Carrier for a mains-fed laboratory controller, 600 a year; it must be earthed. Millimetres, x forward, z up, origin mid-underside of the case. A cover, 437.5 x 175.5 inside, slides on from the rear to x 124; its four M4 seats (x -104.5/79.5, z 42) press in to y ±215.3, 22.5 across. Feet: M4, x -121/99, y ±170. Transformer, 1.65 kg: M4 on 64 square round (-45, -130). Boards: M3 at (-50 ±40, -35 ±30) and (-50 ±50, 112 ±75). Earth stud (-120, -150). Rear sockets (y, z): inlet 28 x 32 at (-182, 70), M3 40 apart; link, a D with 10° sides and its wide side up, 42.5 x 11.4 at (70, 110), M3 47.04 apart; host 39 x 14 at (154, 110), M3.5 46.8 apart, pulled with 50 N. Front bezel: bosses end at x 124, y -135/22/179, z 32/146; its rim lies within 3 of the outline. Switch and lamp: y -205 to -173, z 114 to 162. Cable clips: M3, left (-y), x 8/48, z 44.

One folded sheet carries everything and earths it through one stud. Galvanised steel, 1.21 mm, needs no paint, and screwed corners leave the zinc whole where welds would burn it.

The floor folds up into a rear panel, a front bulkhead and two side flanges. The sides are only 50 mm high, so that hands reach the boards, but rise to 99 mm at each end. There the walls' return flanges overlap them and take two M3 screws a corner. Pulling 50 N on the host plug would bow a plain panel, so the rear one also has a 16 mm return along 410 mm of its top.

The side flanges stand at y ±215.3, where the cover's screw seats land. The rear panel is notched beside them, because the seats must slide past it. The bulkhead stays 3.3 mm inside the outline to clear the bezel's rim. Reliefs end each bend of the return flanges.

CAD program (build123d, mm):

```python
"""Controller chassis. Galvanised tray. Rear panel and front bulkhead have a return flange at each side, which is screwed to the raised end of a side flange;
the rear panel, which takes the plugs, has a third along its top."""

import math
from build123d import *

UP = (0, 0, 1)
DOWN = (0, 0, -1)
RIGHT = (0, 1, 0)
LEFT = (0, -1, 0)
BOTH = (-1, 1)
STEEL = 1.21
CLINCH_HOLE = {2.5: 4.2, 3: 4.2, 4: 5.4}
CASE_W = 440
CASE_D = 298
CASE_H = 178
CASE_R = 10
BEZEL_D, SEAM, BEZEL_WALL = 24, 1, 3
CASE_FRONT, CASE_REAR = CASE_D / 2, -CASE_D / 2
COVER_FRONT = CASE_FRONT - BEZEL_D - SEAM
COVER_MID = (CASE_REAR + COVER_FRONT) / 2
DIMPLE_H = 3.5
DIMPLE_Z = 42
DIMPLE_X = [COVER_MID + s * 92 for s in BOTH]
PANEL_Y = 22
SWITCH_AT = (-189, 144)
LAMP_AT = (-189, 121)
BEZEL_BOSSES = [(y, z) for y in (-135, PANEL_Y, 179) for z in (32, 146)]
TRAY_Z, TRAY_REAR, TRAY_SIDE_H = 3, CASE_REAR + 3, 53  # the chassis
TRAY_Y = CASE_W / 2 - DIMPLE_H - STEEL
WALLS = ((TRAY_REAR, 1, 2), (COVER_FRONT, -1, BEZEL_WALL + 0.3))  # rear panel and bulkhead: outer face, way in, inset from the case's outline
WING_L, WING_Z, WING_Y, TOP_RETURN = 24, (56.5, 160), TRAY_Y + 0.1 + STEEL, (16, 410)  # their return flanges
SIDE_SETBACK, GUSSET, RELIEF = 6, (24, 50, 102), 1.5  # a side flange rises at each end: from the wall at its top and at its foot, and its height
WING_SCREWS, WING_HOLE = [(x + way * 15, z) for x, way, _ in WALLS for z in (66, 94)], 4  # M3, with room for the scatter of three bends
LOOM_X = (8, 48)
LOOM_SCREW_Z = 44
CASE_FEET = [(-11 + sx * 110, sy * 170) for sx in BOTH for sy in BOTH]
TRANSFORMER_AT, TRANSFORMER_HOLES = (-45, -130), 64  # EI 84 core
TRANSFORMER_BOLTS = [(TRANSFORMER_AT[0] + sx * TRANSFORMER_HOLES / 2, TRANSFORMER_AT[1] + sy * TRANSFORMER_HOLES / 2) for sx in BOTH for sy in BOTH]
INLET_AT, INLET_HOLE, INLET_SCREWS = (-182, 70), (28, 32), 40  # IEC 60320 C14
EARTH_AT = (-120, -150)
PORT_AT, HOST_AT, HOST_HOLE = (70, 110), (154, 110), (39, 14)
PORT_HOLE = (42.5, 11.4)
PORT_SCREWS = 47.04
SHELL_ANGLE = 10
HOST_SCREWS = 46.8
HOST_THREAD = 3.5
SUPPLY_AT = (-50, -35)
SUPPLY_HOLES = [(sx * 40, sy * 30) for sx in BOTH for sy in BOTH]
CONTROL_AT = (-50, 112)
CONTROL_HOLES = [(sx * 50, sy * 75) for sx in BOTH for sy in BOTH]
BOARD_POSTS = [(at[0] + x, at[1] + y) for at, spots in ((SUPPLY_AT, SUPPLY_HOLES), (CONTROL_AT, CONTROL_HOLES)) for x, y in spots]


def across_x(x):
    """Sketch plane at x, with y and z as its axes."""
    return Plane.YZ.offset(x)


def across_y(y):
    """Sketch plane at y, with x and z as its axes; it looks to the left."""
    return Plane.XZ.offset(-y)


def span(size, middle=0):
    return middle - size / 2, middle + size / 2


def patch(u, v, radius=0, mode=Mode.ADD):
    """A rectangle in the open sketch, by its limits."""
    with Locations((sum(u) / 2, sum(v) / 2)):
        if radius:
            RectangleRounded(abs(u[1] - u[0]), abs(v[1] - v[0]), radius, mode=mode)
        else:
            Rectangle(abs(u[1] - u[0]), abs(v[1] - v[0]), mode=mode)


def pierce(d, spots):
    with Locations(*spots):
        Circle(d / 2, mode=Mode.SUBTRACT)


def d_shape(size, radius, at=(0, 0), turn=0, mode=Mode.ADD):
    """The D of a plug's shell in the open sketch, by its overall size; the wide side is up, which puts a socket's contact 1 at the upper right."""
    slant = math.radians(90 - SHELL_ANGLE)
    with BuildSketch(mode=Mode.PRIVATE) as outline:
        Trapezoid(size[0] + 2 * radius * (1 / math.tan(slant / 2) - 1), size[1], 90 - SHELL_ANGLE, rotation=180)
        fillet(outline.vertices(), radius)
    with Locations(at):
        add(outline.sketch, rotation=turn, mode=mode)


def fold(corner, legs, length, t, r=None):
    """A square bend in sheet: its outer faces would meet at corner, and legs are the ways that its two flats run."""
    (a, b), r = map(Vector, legs), r or t
    with BuildSketch(Plane(origin=Vector(corner) + (a + b) * (r + t), x_dir=-a, z_dir=a.cross(b))) as ring:
        Circle(r + t)
        Circle(r, mode=Mode.SUBTRACT)
        Rectangle(r + t, r + t, align=Align.MIN, mode=Mode.INTERSECT)
    extrude(ring.sketch, amount=length / 2, both=True)


bend, neck = 2 * STEEL, TRAY_Y - SIDE_SETBACK
length, middle = COVER_FRONT - TRAY_REAR - 2 * SIDE_SETBACK, (TRAY_REAR + COVER_FRONT) / 2
with BuildPart() as chassis:
    with BuildSketch(Plane.XY.offset(TRAY_Z)):
        patch((TRAY_REAR + bend, COVER_FRONT - bend), span(2 * (TRAY_Y - bend)))
        pierce(CLINCH_HOLE[4], CASE_FEET + TRANSFORMER_BOLTS)
        pierce(CLINCH_HOLE[3], BOARD_POSTS)
        pierce(4, [EARTH_AT])
    extrude(amount=STEEL)
    for x, way, inset in WALLS:
        top, inward = CASE_H - inset, (way, 0, 0)
        fold((x, 0, TRAY_Z), (inward, UP), 2 * neck, STEEL)
        with BuildSketch(across_x(x)):
            patch(span(2 * neck), (TRAY_Z + bend, top - CASE_R))
            patch(span(CASE_W - 2 * inset), (CASE_R, top), CASE_R - inset)
            for s in BOTH:
                patch((s * (WING_Y - bend), s * CASE_W), WING_Z, mode=Mode.SUBTRACT)
                for z, out in zip(WING_Z, BOTH):
                    patch((s * (WING_Y - bend - RELIEF), s * CASE_W), (z, z + out * RELIEF), 0.6, Mode.SUBTRACT)
            if x == TRAY_REAR:
                patch(span(TOP_RETURN[1]), (top - bend, CASE_H), mode=Mode.SUBTRACT)
                for s in BOTH:
                    patch((s * TOP_RETURN[1] / 2, s * (TOP_RETURN[1] / 2 + RELIEF)), (top - bend - RELIEF, CASE_H), 0.6, Mode.SUBTRACT)
                    patch((s * (TRAY_Y - 0.5), s * CASE_W), span(26, DIMPLE_Z), mode=Mode.SUBTRACT)
                patch(span(INLET_HOLE[0], INLET_AT[0]), span(INLET_HOLE[1], INLET_AT[1]), 1, Mode.SUBTRACT)
                pierce(CLINCH_HOLE[3], [(y, INLET_AT[1]) for y in span(INLET_SCREWS, INLET_AT[0])])
                d_shape(PORT_HOLE, 2, PORT_AT, mode=Mode.SUBTRACT)
                patch(*map(span, HOST_HOLE, HOST_AT), 2, Mode.SUBTRACT)
                for (y, z), screws, d in ((PORT_AT, PORT_SCREWS, 3), (HOST_AT, HOST_SCREWS, HOST_THREAD)):
                    pierce(d + 0.2, [(v, z) for v in span(screws, y)])
            else:
                pierce(4, BEZEL_BOSSES)
                patch(span(32, SWITCH_AT[0]), (LAMP_AT[1] - 7, SWITCH_AT[1] + 18), 3, Mode.SUBTRACT)
        extrude(amount=STEEL, dir=inward)
        for s, across in zip(BOTH, (RIGHT, LEFT)):
            fold((x, s * WING_Y, sum(WING_Z) / 2), (inward, across), WING_Z[1] - WING_Z[0], STEEL)
            with BuildSketch(across_y(s * WING_Y)) as wing:
                patch((x + way * bend, x + way * WING_L), WING_Z)
                fillet(wing.vertices().group_by(Axis.X)[-1 if way > 0 else 0], 3)
                pierce(WING_HOLE, [spot for spot in WING_SCREWS if abs(spot[0] - x) < WING_L])
            extrude(amount=STEEL, dir=across)
        if x == TRAY_REAR:
            fold((x, 0, top), (inward, DOWN), TOP_RETURN[1], STEEL)
            with BuildSketch(Plane.XY.offset(top)) as flange:
                patch((x + bend, x + TOP_RETURN[0]), span(TOP_RETURN[1]))
                fillet(flange.vertices().group_by(Axis.X)[-1], 3)
            extrude(amount=-STEEL)
    crest, toe, high = GUSSET
    rear_half = [(TRAY_REAR + SIDE_SETBACK, TRAY_Z + bend), (TRAY_REAR + SIDE_SETBACK, high), (TRAY_REAR + crest, high), (TRAY_REAR + toe, TRAY_SIDE_H)]
    for s, inward in zip(BOTH, (RIGHT, LEFT)):
        fold((middle, s * TRAY_Y, TRAY_Z), (inward, UP), length, STEEL)
        with BuildSketch(across_y(s * TRAY_Y)) as side:
            Polygon(*[(2 * middle - x, z) for x, z in rear_half], *rear_half[::-1], align=None)
            fillet([v for v in side.vertices() if v.Y > DIMPLE_Z], 3)
            pierce(CLINCH_HOLE[4], [(x, DIMPLE_Z) for x in DIMPLE_X])
            pierce(CLINCH_HOLE[3], WING_SCREWS + [(x, LOOM_SCREW_Z) for x in LOOM_X if s < 0])
        extrude(amount=STEEL, dir=inward)

result = chassis.part
```
